- Purpose: join a thin tubular rod of a delta arm to the ball link at its end, and give a tension spring a place to hook on.
- Rod: aluminium tube, 5 mm outside, 3 mm inside, cut square.
- Ball link: M3 internal thread, 8.5 mm deep, in a shank of 6 mm diameter. The ball's centre lies 18 mm from the shank's end face.
- The link's end face is the datum; the rod starts 4 mm beyond it, on the same axis.
- The spring has 0.5 mm wire. It pulls sideways with 4 N, 2 mm from the datum, and must not slide along.
- Axial load: 130 N, push and pull, reversing.
- Indoor use; 24 a year.

Three jobs follow each other along one axis, so this is a turned piece: an M3 stud 7 mm long, a 6 mm collar and a spigot of 2.9 × 10 mm.

The spigot leaves 0.05 mm all round for adhesive. Its 91 mm² of bond sees 130 / 91 = 1.4 MPa. The 4 mm collar sets the distance between link and rod, and both seat against its faces.

In the middle of the collar a groove 1.3 mm wide, down to 3.4 mm diameter, keeps the spring's hook in place. The thinnest section is the 2.3 mm thread relief by the collar: 130 / 4.15 = 31 MPa. The spring bends it as well, since the ball holds against its pull from 18 mm away: 4 × 18 = 72 N mm, and 72 / 1.19 = 60 MPa if the collar's face takes no share. Together that is 91 MPa, of which only the 31 reverse; aluminium 6061-T6, which yields at about 275 MPa, carries it. The collar keeps the bar's own 6 mm diameter. Stud and grooves are cut first, then the piece is held by its collar for the spigot.

The model, in FreeCAD:

```python
"""Rod insert. An M3 stud for the ball link, a collar with a groove for the spring's hook, and a spigot that is bonded into the rod."""

import FreeCAD as App
import Part
from FreeCAD import Vector

COLLAR_D = 6
COLLAR_L = 4
STUD_L = 7
SPIGOT_D = 2.9
SPIGOT_L = 10


def spin(profile):
    """Revolves (radius, height) points about the Z axis."""
    points = [Vector(r, 0, z) for r, z in profile]
    face = Part.Face(Part.makePolygon(points + points[:1]))
    return face.revolve(Vector(0, 0, 0), Vector(0, 0, 1), 360)


HOOK_GROOVE = (COLLAR_L / 2 - 0.65, COLLAR_L / 2 + 0.65, 3.4)  # from, to, diameter
RELIEF = (-1.3, 0, 2.3)

spigot, end = SPIGOT_D / 2, COLLAR_L + SPIGOT_L
body = spin([
    (0, -STUD_L),
    (1.1, -STUD_L),
    (1.5, 0.4 - STUD_L),
    (1.5, 0),
    (COLLAR_D / 2, 0),
    (COLLAR_D / 2, COLLAR_L),
    (spigot, COLLAR_L),
    (spigot, end - 0.3),
    (spigot - 0.3, end),
    (0, end),
])
for start, stop, d in (HOOK_GROOVE, RELIEF):
    body = body.cut(spin([(d / 2, start), (COLLAR_D, start), (COLLAR_D, stop), (d / 2, stop)]))

result = body.removeSplitter()
Part.show(result)
```
